- One of three identical toothed rings, stacked face to face on the drum flange of a hand winch. Together they take the drive.
- Driven by a 12-tooth pinion: module 3, 20 degrees, shifted outward by 0.5 module, 92.7 mm from the drum's axis. The ratio is 4:1.
- Datum: the flange's flat face. A boss with sloping sides rises from it and runs out into the flat at about 99 mm diameter.
- Six 5 mm rivets on a 61.5 mm radius, equally spaced, go through all three.
- The stack may reach 13 mm from the flange.
- Load on the three together: 279 N m, or 3.9 kN at the teeth.
- Greased but open to rain. 150,000 a year.

At 150,000 a year the quickest way to a gear is to blank it from plate, which works while the plate is thinner than the tooth is wide. These teeth are 5.5 mm wide at the pitch circle, so 3 mm plate blanks well.

Three layers give 9 mm of face. The roots then see about 3,900 / (9 × 3 × 0.41) = 350 MPa, where a single layer would see over 1,000. The plate is C45, hardened to 45 HRC and zinc plated.

There are 48 teeth for 4:1, with the same half-module shift as the pinion. The 99 mm bore centres on the foot of the boss. The six 5.2 mm holes lie in line with tooth gaps, so a ring fits either way up and the layers still match. Over 5 mm of metal remains between each hole and the tooth roots.

CAD program (FreeCAD, mm):

```python
"""Ring gear."""

from math import acos, cos, degrees, pi, radians, sin, tan

import FreeCAD as App
import Part
from FreeCAD import Vector


def polar(r, angle):
    return Vector(r * cos(radians(angle)), r * sin(radians(angle)), 0)


MODULE, PRESSURE, SHIFT, ADDENDUM, BACKLASH = 3, 20, 0.5, 0.9, 0.3
RING_Z = 48
RING_BORE = 99
RING_T = 3
RIVETS = 6
RIVET_R = 61.5
RIVET_HOLE = 5.2
RING_PHASE = 180 / RING_Z


def tooth_points(teeth, phase=0):
    """For each tooth, its two flanks from root to tip and back."""
    pitch = MODULE * teeth / 2
    base = pitch * cos(radians(PRESSURE))
    root, tip = pitch + MODULE * (SHIFT - 1.25), pitch + MODULE * (SHIFT + ADDENDUM)
    involute = lambda r: tan(acos(base / r)) - acos(base / r)
    half = (MODULE * (pi / 2 + 2 * SHIFT * tan(radians(PRESSURE))) - BACKLASH) / (2 * pitch) + involute(pitch)
    low = max(base, root + 0.3 * MODULE)
    flank = [(r, degrees(half - involute(r))) for r in (low + (tip - low) * (i / 4) ** 1.5 for i in range(5))]
    turns = [phase + 360 * k / teeth for k in range(teeth)]
    return [([polar(r, a - w) for r, w in flank], [polar(r, a + w) for r, w in flank[::-1]], polar(root, a + 180 / teeth)) for a in turns]


def spline(points):
    curve = Part.BSplineCurve()
    curve.interpolate(points)
    return curve.toShape()


def gear(teeth, phase=0):
    points = tooth_points(teeth, phase)
    outline = []
    for (rise, fall, root), (after, _, _) in zip(points, points[1:] + points[:1]):
        outline += [
            spline(rise),
            Part.LineSegment(rise[-1], fall[0]).toShape(),
            spline(fall),
            Part.Arc(fall[-1], root, after[0]).toShape(),
        ]
    return Part.Face(Part.Wire(outline))


ring = gear(RING_Z, RING_PHASE).extrude(Vector(0, 0, RING_T))
ring = ring.cut(Part.makeCylinder(RING_BORE / 2, RING_T))
for i in range(RIVETS):
    ring = ring.cut(Part.makeCylinder(RIVET_HOLE / 2, RING_T, polar(RIVET_R, 360 * i / RIVETS)))

result = ring
Part.show(result)
```
